- Passes the push of a trailer's surge coupler, or of its emergency lever, to the brake pushrod.
- Datum: pushrod axis, at the pushrod's 16 mm shoulder. Beyond it a 12 mm stem stands out by 3.5 mm.
- Surge: a 12.7 mm square bar across the coupler's tube, centred 3.5 mm below the axis, its rear face 5 mm ahead of the shoulder at rest. 1 mm of free play is wanted.
- Emergency: a lever toe, 10 mm wide with a 5 mm radius, pushes just above the bar; at the end of its swing it touches 9.5 mm above the axis. It drives the pushrod up to 37 mm back while the bar stays where it is.
- The pushrod's far end swivels, so this part must keep its free end from dropping or rising, in every position. The tube's floor lies 17.9 mm below the axis.
- Inside the tube, two 52.4 mm rollers stand 32.1 mm apart, one on each side of the pushrod's line. Their axle lies 55 mm ahead of the shoulder at rest and 9.5 mm above the axis, so they reach down to 1.2 mm above the floor.
- Load: 6 kN; 2,000 a year.

The free play fixes the thickness: 5 mm less 1 mm leaves 4 mm. I take S355, laser-cut and bent into an L with a 4 mm inside radius, then welded to the pushrod, whose stem sits in a 12.2 mm hole. The hole's edge lies only 3.3 mm from the start of the bend, which would pull it oval, so it is drilled after bending and not laser-cut.

The upright leg is 28 mm wide and reaches 19 mm above the axis, so the lever's toe finds it above the bar. At the end of its swing the toe pushes only 1.5 mm beyond the edge of the pushrod's shoulder, so the plate hardly bends.

The lower leg is a tongue between the bar and the tube's floor, with 0.5 mm below it and 3.5 mm above. That holds the swivelling pushrod up and in. It reaches 56 mm forward: with the pushrod 37 mm back it still passes right under the bar. Its front corners are rounded to 12 mm, which leads it back in between the rollers; at 28 mm wide it clears them by 2 mm a side.

CAD program (OpenSCAD, mm):

```openscad
/* Push plate. From its rear face. The tongue runs between the square bar (BLOCK) and the tube's floor, and guides the pushrod's free end. */

$fn = 96;
eps = 0.01;

IN = 25.4;
BRACKET = 4;
BLOCK = IN / 2;
BLOCK_Z = 103.5;
AXIS_Z = 107;  // height of the pushrod's axis, from the same level as BLOCK_Z; z = 0 in this program
STEM_D = 12;

z = BLOCK_Z - BLOCK / 2 - 3.5 - BRACKET / 2 - AXIS_Z;
bottom = z - BRACKET / 2;
top = z + BRACKET / 2;
bend = 2 * BRACKET;  // outer radius; the inner one is BRACKET

length = 56;
width = 28;
height = 19;  // of the upper edge above the pushrod's axis
corner = 12;

function arc(r, from, to, steps = $fn / 4) = [
    for (i = [0 : steps])
        let (a = from + (to - from) * i / steps)
            [bend + r * cos(a), bottom + bend + r * sin(a)]
];

module profile() {
    polygon(concat(
        [[0, height]],
        arc(bend, 180, 270),
        [[length + eps, bottom], [length + eps, top]],
        arc(BRACKET, 270, 180),
        [[BRACKET, height]]
    ));
}

// seen from above, with the tongue's rounded corners
module outline() {
    hull() {
        translate([-eps, -width / 2])
            square([1, width]);
        for (side = [-1, 1])
            translate([length - corner, side * (width / 2 - corner)])
                circle(r = corner);
    }
}

module plate() {
    intersection() {
        rotate([90, 0, 0])
            linear_extrude(width + 2 * eps, center = true)
                profile();
        translate([0, 0, bottom - eps])
            linear_extrude(height - bottom + 2 * eps)
                outline();
    }
}

module stem_hole() {
    translate([-eps, 0, 0])
        rotate([0, 90, 0])
            cylinder(r = STEM_D / 2 + 0.1, h = 2 * BRACKET + eps);
}

difference() {
    plate();
    stem_hole();
}
```
